A folding arm on a cart is held open, while empty, by a clamp whose round plunger rises past the side of the arm's hinge lug. We need the catch on that lug.

Datum: the lug's flat side face and its lower edge. Toward the lug's free end the face stays flat for 10 past the plunger's axis, then rounds away at a radius of 45. The plunger is 16 across, its axis 15 out from the face. It keeps its full diameter up to 14.5 above the lower edge. The catch may lie between 2 and 16 above that edge, and stand out no more than 30.

Once loaded, the arm is held by a separate brace, whose play lets the lug shift up to 1 mm either way. The plunger must not feel that. Empty, someone leaning on the arm puts about 3.4 kN on the catch. 120 a year.

The catch has to be firm for an empty arm yet leave the plunger alone under load. So its notch is 19 wide for a 16 plunger: 1.5 either way, against the 1 mm that the brace allows.

It is a small plate of S355, 40 × 24 and 12 thick, laser cut and welded to the lug by its long edge. The last 10 of that edge lie over the lug's rounding, where the weld fills a gap of up to 1.1. Starting 2 above the lug's lower edge, 12 of thickness ends at 14, so the plunger bears with its full diameter all the way through.

The notch opens outward and has a round bottom, with 5.5 of plate left behind it. Each leg is 10.5 wide level with the plunger's axis, and widens from there to the weld. The 3.4 kN therefore goes into the lug without much bending. At 24 it stays within the 30 allowed.

CAD program (build123d, mm):

```python
"""Wide arm keeper. y runs outward from the lug's side face, and PLUNGER_Z is measured along it; z = 0 lies 2 above the lug's lower edge."""

from build123d import *

UPWARD = (Align.CENTER, Align.MIN)
PLUNGER_Z = 15
ARM_KEEPER = (40, 24, 12)
WIDE_NOTCH = 19  # the open arm's keeper has more play than its brace, so that the load stays off the plunger
notch = WIDE_NOTCH

with BuildPart() as keeper:
    with BuildSketch():
        Rectangle(*ARM_KEEPER[:2], align=UPWARD)
        with Locations((0, PLUNGER_Z + ARM_KEEPER[1] / 2)):
            SlotCenterToCenter(ARM_KEEPER[1], notch, rotation=90, mode=Mode.SUBTRACT)
    extrude(amount=ARM_KEEPER[2])

result = keeper.part
```
